- Job: lets the arm of a track's idler slide in its guide tube when the track is tensioned, without steel rubbing on steel.
- Guide: stainless tube, 16 × 36 mm inside, 95 mm long, open at both ends.
- Arm: stainless bar, 12 mm wide and 30 mm high. It slides 64 mm; at the far end of its travel only 58 mm of it is still in the guide.
- A 5 mm cross pin passes through guide and arm at mid-height, 69 mm from the guide's inner end.
- Load: the arm presses down with up to 2.2 kN.
- Under water, with silt. Moved by spanner a few times a year.
- Quantity: 120 a year.

Two stainless faces under load can seize, so a plastic sleeve parts them. At the shortest overlap the pressure is 2.2 kN / (12 × 58 mm) = 3.2 MPa, which PA12 bears easily at so slow a movement.

The sleeve is a thin rectangular tube, 15.8 × 35.8 mm outside and 12.4 × 30.4 mm inside. That leaves walls of 1.7 mm at the sides and 2.7 mm above and below. Milling such a bore 95 mm deep is awkward, and 120 pieces a year don't pay for a mould, so it is printed from nylon powder, standing on end.

It has 0.2 mm of play in the guide and 0.4 mm round the arm, which leaves some room for silt. The outer corners are rounded by 1 mm to clear the tube's corners. The sleeve fills the guide's whole length, so the arm is supported wherever it stands. The cross pin passes through a 5.2 mm hole and keeps the sleeve from creeping out with the arm.

CAD program (OpenSCAD, mm):

```openscad
// Guide liner.

$fn = 96;

TUBE_WALL = 2;
BEAM = 40;
GUIDE_W = 20;
GUIDE_FRONT = 936;
GUIDE_END = 1031;
ARM_T = 12;
ARM_H = 30;
ARM_PLAY = 0.4;
ARM_PIN_Y = 1005;
ARM_PIN_D = 5;

GUIDE_L = GUIDE_END - GUIDE_FRONT;
CORNER_R = 1;
HOLE_PLAY = 0.2;

module rounded_rectangle(width, height, r) {
    offset(r = r)
        square([width - 2 * r, height - 2 * r], center = true);
}

module guide_liner() {
    difference() {
        rotate([-90, 0, 0])
            linear_extrude(height = GUIDE_L)
                difference() {
                    rounded_rectangle(GUIDE_W - 2 * TUBE_WALL - 0.2, BEAM - 2 * TUBE_WALL - 0.2, CORNER_R);
                    square([ARM_T + ARM_PLAY, ARM_H + ARM_PLAY], center = true);
                }

        // arm pin, clear through both sides
        translate([GUIDE_W / 2, ARM_PIN_Y - GUIDE_FRONT, 0])
            rotate([0, -90, 0])
                cylinder(d = ARM_PIN_D + HOLE_PLAY, h = GUIDE_W);
    }
}

guide_liner();
```
